Design the driving member of a 50:1 reduction that turns a water monitor and must hold it without power. It meshes with a bought right-hand bronze wheel, throated, module 1.5, 50 teeth, at 48 mm centres. All positions run along this part's own axis, from the point nearest the wheel's axis. Two 15 × 28 × 7 bearings lie between 38 and 45 mm on either side, and the part must go in through their 28 mm housing bores. On one side a gearmotor with a holding brake has its face at 60.5 mm; its 8 mm shaft reaches 24 mm inward, with a 2 mm key 10 mm long centred 12 mm from the face. The output gives 25 N m, 38 at peak, at 5 rpm, in grease. Two go into each machine, 40 a year.

Centres of 48 mm and a 75 mm wheel leave a pitch diameter of 21 mm. With one start the lead is 4.71 mm and the lead angle 4°, which locks by itself at rest: greased steel on bronze then rubs with about 0.1, and 0.07 is enough. Jolts and the jet's shaking can still let it creep, so the gearmotor's brake must hold it as well. The tip diameter is 24 mm, so the part passes the 28 mm bores.

At peak the wheel pushes along the axis with 38 / 0.0375 = 1,010 N. With the separating force, that bends the 17.25 mm root with about 13.5 N m, or 27 MPa. Strength is easy; wear against bronze decides. I therefore turn it from 42CrMo4, cut the thread on the lathe and induction harden it, then grind both 15 mm journals in one holding and, between the same centres, the thread's flanks: left as hardened, they would file the bronze away.

Shoulders of 17 mm at ±38 mm take the thrust either way. One end runs on to 54 mm and has an 8 mm bore, 22 mm deep, with a keyway: the motor's shaft plugs straight in for 17.5 mm, without a coupling.

The model, in build123d:

```python
"""Worm."""

import math
from build123d import *

LEAD_IN = 0.5
SHIM = 0.5  # gasket paper under the caps that hold the bearings, picked for 0.05 of end float
MODULE = 1.5
WHEEL_TEETH = 50
WORM_CENTRES = 48
WORM_PITCH_D = 2 * WORM_CENTRES - MODULE * WHEEL_TEETH
WORM_LEAD = math.pi * MODULE
WORM_D, WORM_ROOT, WORM_L = WORM_PITCH_D + 2 * MODULE, WORM_PITCH_D - 2.5 * MODULE, 36
WORM_BEARING = (15, 28, 7)
CASE_X = 50
CAP_SPIGOT = 5.5
CAP_X = CASE_X + SHIM
WORM_SEAT = CAP_X - CAP_SPIGOT - WORM_BEARING[2]
WORM_JOURNAL = WORM_BEARING[0] + 0.005
WORM_END, WORM_BORE, WORM_BORE_L, WORM_KEY, WORM_KEY_L = 54, 8, 22, 2, 12
C = LEAD_IN
WORM_OUTLINE = [(0, CAP_SPIGOT - CAP_X), (WORM_JOURNAL, CAP_SPIGOT - CAP_X, C), (WORM_JOURNAL, -WORM_SEAT), (17, -WORM_SEAT), (17, -WORM_L / 2 - 3.5), (WORM_D, -WORM_L / 2), (WORM_D, WORM_L / 2), (17, WORM_L / 2 + 3.5),
                (17, WORM_SEAT), (WORM_JOURNAL, WORM_SEAT), (WORM_JOURNAL, WORM_END, C), (WORM_BORE, WORM_END, C), (WORM_BORE, WORM_END - WORM_BORE_L), (0, WORM_END - WORM_BORE_L)]


def corners(outline):
    """An outline as (radius, z) corners, its chamfers written out."""
    points, out = [Vector(p[0] / 2, p[1]) for p in outline], []
    for k, p in enumerate(points):
        ends = [p + (points[j % len(points)] - p).normalized() * outline[k][2] for j in (k - 1, k + 1)] if len(outline[k]) > 2 else [p]
        out += [(q.X, q.Y) for q in ends]
    return out


def half_section(outline):
    with BuildSketch(Plane.XZ) as sketch:
        Polygon(*corners(outline), align=None)
    return sketch.sketch


WORM_GAP = WORM_LEAD / 2 - 2.5 * MODULE * math.tan(math.radians(20))  # the width of the thread's groove at its root

out = WORM_D / 2 + 0.5
wide = WORM_GAP / 2 + (out - WORM_ROOT / 2) * math.tan(math.radians(20))
with BuildPart() as turn:
    with BuildSketch(Plane.XZ):
        Polygon((WORM_ROOT / 2, -WORM_GAP / 2), (out, -wide), (out, wide), (WORM_ROOT / 2, WORM_GAP / 2), align=None)
    with BuildLine():
        Helix(WORM_LEAD, WORM_LEAD, WORM_PITCH_D / 2)
    sweep(is_frenet=True)
with BuildPart() as part:
    revolve(half_section(WORM_OUTLINE), Axis.Z)
    for k in range(-5, 5):
        with Locations((0, 0, k * WORM_LEAD)):
            add(turn.part, mode=Mode.SUBTRACT)
    with Locations((0, 0, WORM_END)):
        Box(WORM_BORE / 2 + 1, WORM_KEY, WORM_KEY_L, align=(Align.MIN, Align.CENTER, Align.MAX), mode=Mode.SUBTRACT)

result = part.part
```
